- Closes the front of a surveillance camera's cast aluminium housing, holds its window and lights, and helps to cool them.
- Datum: the lens axis; mm.
- The housing's mouth is flat, with 3 thick walls. Outside it measures 93.9 wide, from 51.9 below the axis to 48.7 above, with R21 corners. The face may not stand out past it.
- Round window, 58 in diameter, on the axis.
- Four infrared emitters, 12 in diameter and 1 W each: ±37 sideways, ±11 up and down. Their heat must reach the housing.
- It must seal against hosing (IP65) and come off for a change of the zoom unit.
- 100 a year.

The emitters make 4 W in a closed housing, and the only cool surface is the housing itself. That rules out plastic. A 4 mm aluminium plate leads the heat from each emitter out to the rim, and the outer edge of every emitter hole is less than 4 mm from the plate's own edge.

Everything is a through hole in a flat plate, so it is laser cut from 5052 and painted on the front. The emitter seats and the back stay bare, since paint would hinder the heat.

The outline is 92.8 × 99.6 mm with R21 corners, about 0.5 mm inside the mouth all round. A cast housing of this size varies by a few tenths, so a plate of 93.6 × 100.4 mm, only about 0.1 mm inside, could stand out at an edge. The smaller outline leaves 3.4 mm of metal outside the emitter holes, the narrowest web in the plate, and about 2.3 mm of the housing's wall to seal on in the corners, where it is least. The holes match window and emitters at 58 and 12 mm. Between them 3.6 mm of metal is left.

Heat-conducting silicone seals the joint to the housing. It needs no screws through a 3 mm wall, and can be cut when the zoom unit has to come out.

CAD program (FreeCAD, mm):

```python
"""Camera face. X is sideways, Y up and Z forward, from the plate's back; the origin is level with the camera's tilt axis, 27 below the lens axis."""

import FreeCAD as App
import Part
from FreeCAD import Vector

CASE_ROWS = [(-92, 44, -19, 62), (96, 47, -25, 76)]  # the housing at two stations: distance ahead of the tilt axis, half width, lowest and highest point
CASE_ROUND = 21
LENS_Z = 27
EMITTERS = [(y, LENS_Z + z) for y in (-37, 37) for z in (-11, 11)]
WINDOW_D, EMITTER_D, FACE_T = 58, 12, 4


def disc(diameter, at=(0, 0)):
    return Part.makeCylinder(diameter / 2, FACE_T, Vector(at[0], at[1], 0))


def plate(width, height, radius, at=(0, 0)):
    box = Part.makeBox(width, height, FACE_T, Vector(at[0] - width / 2, at[1] - height / 2, 0))
    corners = [e for e in box.Edges if e.BoundBox.ZLength > FACE_T / 2]
    return box.makeFillet(radius, corners)


_, y, low, high = CASE_ROWS[1]
face = plate(2 * y - 1.2, high - low - 1.4, CASE_ROUND, (0, (low + high - 0.2) / 2))  # about 0.5 inside the housing's mouth all round, as a casting varies
face = face.cut(disc(WINDOW_D, (0, LENS_Z)))
for at in EMITTERS:
    face = face.cut(disc(EMITTER_D, at))

result = face
Part.show(result)
```
